Back half of a fingerless glove for a healthy right hand, which carries a sensor in its palm. The wearer's other hand is weak, so this glove must go on easily.

Datum: z = 0 in the seam plane between back and palm halves, x toward the wrist, y toward the thumb, z out of the palm, so that the back lies below zero.

- Palm half: 18 mm deep, ending at the wrist at x = 120, where the glove is about 64 mm wide. The hand is up to 85 mm across.
- Fingers: centred on y = 12, 34.9, 57.8 and 80.7, each up to 64 mm round. The palm half covers them from x = −2.
- A closing flap, 36 × 48 mm, lies over the back, centred on (96, 48). It is sewn on the little finger's side and hooks on the thumb's side.
- The back of the hand should stay cool.
- 30,000 a year.

The hand is wider than the wrist of the glove, so the back has to open. I slit it from an opening over the knuckles to the wrist at y = 39, under the flap, which draws the slit shut. The slit is 5 mm wide inside its hem.

The opening is 41 × 23 mm clear and lets the skin breathe. A hem stands 0.6 mm proud round opening and slit.

The finger stalls are 22.4 mm wide, so that at 22.9 mm spacing they just clear each other. With the palm half they are 71 mm round inside, roomy for a 64 mm finger. They stand in line with the hand and end at x = −2, which leaves the fingers free.

The cloth is 1.5 mm thick and drawn over a pad. That gives the rounded back and the four half-stalls in one piece, which needs no seam of its own, only the one to the palm half.

The part in CadQuery (millimetres):

```python
"""Sensing back."""

import cadquery as cq

CLOTH = 1.5
FIST_OUTLINE = ((18, 0), (66, 0), (150, 19), (150, 68), (112, 79), (78, 103), (18, 92))
FIST_CORNERS, FIST_WRIST, FIST_DEPTH, FIST_ROUND = (18, 80, 18, 18, 40, 40, 18), 120, 18, 17
COLLAR_H, STALL_SIZE, STALL_X = 0.6, (22.4, 27.4), (-2, 44)  # the stalls are 71 round inside
STALLS = [12 + 22.9 * k for k in range(4)]
OPENING_AT, OPENING_SIZE, SLIT_Y, SLIT_W = (58, 49), (26, 44), 39, 8  # the back is slit from its opening to the wrist, and the flap shuts it


def fist_pillow(depth, skirt=0):
    face = cq.Face.makeFromWires(
        cq.Wire.makePolygon([cq.Vector(x, y, skirt) for x, y in FIST_OUTLINE], close=True)
    )
    for corner, radius in zip(FIST_OUTLINE, FIST_CORNERS):
        nearest = cq.selectors.NearestToPointSelector((*corner, skirt))
        face = face.fillet2D(radius, cq.Workplane(obj=face).vertices(nearest).vals())
    outline = face.outerWire()
    if depth:
        outline = outline.offset2D(-depth)[0]
    return (
        cq.Workplane("XY")
        .add(outline)
        .toPending()
        .extrude(-(skirt + FIST_DEPTH - depth))
        .faces("<Z")
        .edges()
        .fillet(FIST_ROUND - depth)
    )


def fist_form(depth, past=0):
    """The back with its half of the finger stalls and the hem round its opening, at a depth under the cloth's outer face."""
    width, height = (size - 2 * depth for size in STALL_SIZE)
    stalls = (
        cq.Workplane("YZ", origin=(STALL_X[1], 0, 0))
        .pushPoints([(y, past) for y in STALLS])
        .slot2D(height + 2 * past, width, 90)
        .extrude(STALL_X[0] - STALL_X[1] - past)
    )
    collar_depth = FIST_DEPTH / 2 + COLLAR_H + past
    opening = (
        cq.Workplane("XY", origin=(*OPENING_AT, -FIST_DEPTH / 2))
        .slot2D(OPENING_SIZE[1] - 2 * depth, OPENING_SIZE[0] - 2 * depth, 90)
        .extrude(-collar_depth)
    )
    slit_length = FIST_WRIST + SLIT_W - OPENING_AT[0]
    slit = (
        cq.Workplane("XY", origin=(OPENING_AT[0] + slit_length / 2, SLIT_Y, -FIST_DEPTH / 2))
        .rect(slit_length, SLIT_W - 2 * depth)
        .extrude(-collar_depth)
    )
    return fist_pillow(depth, past).union(stalls).union(opening.union(slit))


def make_sensing_back():
    # the half below the stalls' middle, as far as the wrist
    half_space = cq.Workplane("XY", origin=(-10, -10, -30)).box(
        FIST_WRIST + 10, 130, 30, centered=False
    )
    return fist_form(0).cut(fist_form(CLOTH, 1)).intersect(half_space)


result = make_sensing_back()
```
